Needed: a lid for the guard round a rope drum, 20 a year. It keeps fingers out and carries two limit switches.

Positions are from the drum's axis, seen from above.
- Four posts, tapped M5, stand on a 62 mm radius at 0, 90, 180 and 270°.
- The guard's wall is a clear band, 67 mm radius inside and 69 mm outside. The lid rests on it.
- Each switch is 8 × 8 × 40 mm and hangs below, sensing at x ±28.2, y 10.3. Its two M3 threads lie 8 and 28 mm from that spot, toward −y.
- A switch works 1 mm above a moving pin and must never touch it, even with a hand resting on the lid at 50 N.
- Drums are built in left and right hand; one lid should serve both.

One flat disc does the whole job. At 142 mm across it overlaps the band by 2 mm all round. The switch holes are placed evenly about the y axis, so the same lid fits both hands of drum.

Stiffness sets the thickness, because the switches hang only 1 mm over the pin. Held up by the band at its rim, a 5 mm acrylic disc sinks about 0.3 mm in the middle under 50 N (E 3 GPa), which leaves most of the gap.

The post holes are 5.5 mm. The switch holes are 3.6 mm for M3 screws, which gives a little room to line the switches up.

Black acrylic sheet is laser cut. The beam leaves a smooth edge that needs no further work, and the disc has no bends or threads.

The part in build123d (millimetres):

```python
"""Guard cap."""

import math
from build123d import *

PLANTAR_RANGE = 30
DORSI_RANGE = 20
SIDES = (1, -1)
DRUM_RATIO = 2.9
STOP_PIN_R = 30
DRUM_SLACK = 25
DRUM_OVERRUN = 40
DRUM_TRAVEL = DRUM_RATIO * (PLANTAR_RANGE + DORSI_RANGE) + DRUM_SLACK + DRUM_OVERRUN
SENSOR_SCREWS = (-8, -28)
SENSOR_HOLE = 3.6
SENSOR_ANGLE = DRUM_TRAVEL / 2 - 85  # 5 degrees beyond the pin's last place
STANDOFF_R = 62
CAP_D = 142
CAP_T = 5
M5_HOLE = 5.5


def polar(r, degrees, centre=(0, 0)):
    return (centre[0] + r * math.cos(math.radians(degrees)), centre[1] + r * math.sin(math.radians(degrees)))


def four(radius, first=45):
    return [polar(radius, first + 90 * k) for k in range(4)]


def sensor_spot(side):
    x, y = polar(STOP_PIN_R, SENSOR_ANGLE)
    return side * x, y


def guard_cap_outline():
    with BuildSketch() as sketch:
        Circle(CAP_D / 2)
        with Locations(*four(STANDOFF_R, 0)):
            Circle(M5_HOLE / 2, mode=Mode.SUBTRACT)
        with Locations(*(sensor_spot(side) for side in SIDES)), Locations(*((0, y) for y in SENSOR_SCREWS)):
            Circle(SENSOR_HOLE / 2, mode=Mode.SUBTRACT)
    return sketch.sketch


face = guard_cap_outline()
thickness = CAP_T

with BuildPart() as part:
    extrude(face, thickness, dir=(0, 0, 1))

result = part.part
```
